Design the outer cover of an oil-level window. It keeps a glass disc, 110 mm across and 10 mm thick, in front of a round housing with a 150 mm flange. An O-ring holds the glass 0.3 mm off the housing face, and a soft gasket, 1.5 mm thick, lies between glass and cover. Tightening the screws must not be able to crack the glass.

The housing has six M6 holes on a 130 mm circle, and socket screws 20 mm long are used. Their heads should not stand proud.

From the window's centre, the oil stands 3 mm up when cold and 26 mm up when working. Both full levels must be readable for the life of the pump. The chamber behind is 90 mm across. Vacuum pulls the glass away from the cover, so the load is slight. It is used indoors, with some oil about. Volume: 100 a year.

Vacuum pulls the glass toward the housing, so the cover only locates it and can be plain S235 plate. I laser cut a disc 150 mm across and 20 mm thick, window included, then mill the rest.

The glass pocket is 111 mm across and 11.8 mm deep: 0.3 for the gap, 10 for the glass, 1.5 for the gasket. The cover therefore lands on the housing, and extra torque goes into steel, not glass.

The window is an upright slot, 96 × 34 mm, taller than the 90 mm chamber, so the whole height of oil can be seen. Two level marks, 3 and 26 mm above centre, are cut 0.5 mm into the face. At 58 mm long they show 12 mm on each side of the slot and cannot rub off. Bare marks would look alike, and the six even holes let the cover go on upside down, with the marks 3 and 26 mm below centre. So COLD is engraved upright beside the lower mark and HOT beside the upper, in letters 5 mm high and 0.5 mm deep: on a cover put on wrongly, the words stand on their heads. The screw heads sit in counterbores 8 mm deep. Paint keeps rust away.

The part in build123d (millimetres):

```python
"""Sight cover."""

from build123d import *

BOILER_Z = 87
BOILER_T = 25
FLOOR_Z = BOILER_Z + BOILER_T
SIGHT_D = 150
NECK_BORE = 40
GUTTER_DEPTH = 5
SIGHT_Z = FLOOR_Z - GUTTER_DEPTH + NECK_BORE / 2
GLASS_D = 110
GLASS_T = 10
GLASS_GAP = 0.3
GASKET_T = 1.5
GLASS_POCKET = (GLASS_D + 1, GLASS_GAP + GLASS_T + GASKET_T)
BEZEL_T, WINDOW = 20, (96, 34)
FULL_LEVELS, MARK, MARK_DEPTH = (18, 41), (58, 2), 0.5  # heights of the full marks, cold and working, over the oil vessel's floor, which lies 15 below the window's centre
MARK_Y = [FLOOR_Z + level - SIGHT_Z for level in FULL_LEVELS]
MARK_WORDS, WORD_SIZE, WORD_X = ("COLD", "HOT"), 7, 32  # size 7 gives capitals 5 high; they start 3 beyond the marks' ends and show which way up the cover goes
SIGHT_PCD = 130
SIGHT_SCREWS = 6
SIGHT_HOLE = 6.6
SIGHT_COUNTERBORE = (11, 8)
UP = (Align.CENTER, Align.CENTER, Align.MIN)

with BuildPart() as cover:
    with BuildSketch():
        Circle(SIGHT_D / 2)
        SlotOverall(*WINDOW, rotation=90, mode=Mode.SUBTRACT)
    extrude(amount=BEZEL_T)
    Cylinder(GLASS_POCKET[0] / 2, GLASS_POCKET[1], align=UP, mode=Mode.SUBTRACT)
    with Locations((0, 0, BEZEL_T)), PolarLocations(SIGHT_PCD / 2, SIGHT_SCREWS):
        CounterBoreHole(SIGHT_HOLE / 2, SIGHT_COUNTERBORE[0] / 2, SIGHT_COUNTERBORE[1])
    with BuildSketch(Plane.XY.offset(BEZEL_T)), Locations(*[(0, y) for y in MARK_Y]):
        SlotOverall(*MARK)
    with BuildSketch(Plane.XY.offset(BEZEL_T)):
        for word, y in zip(MARK_WORDS, MARK_Y):
            with Locations((WORD_X, y)):
                Text(word, WORD_SIZE, align=(Align.MIN, Align.CENTER))
    extrude(amount=-MARK_DEPTH, mode=Mode.SUBTRACT)

result = cover.part
```
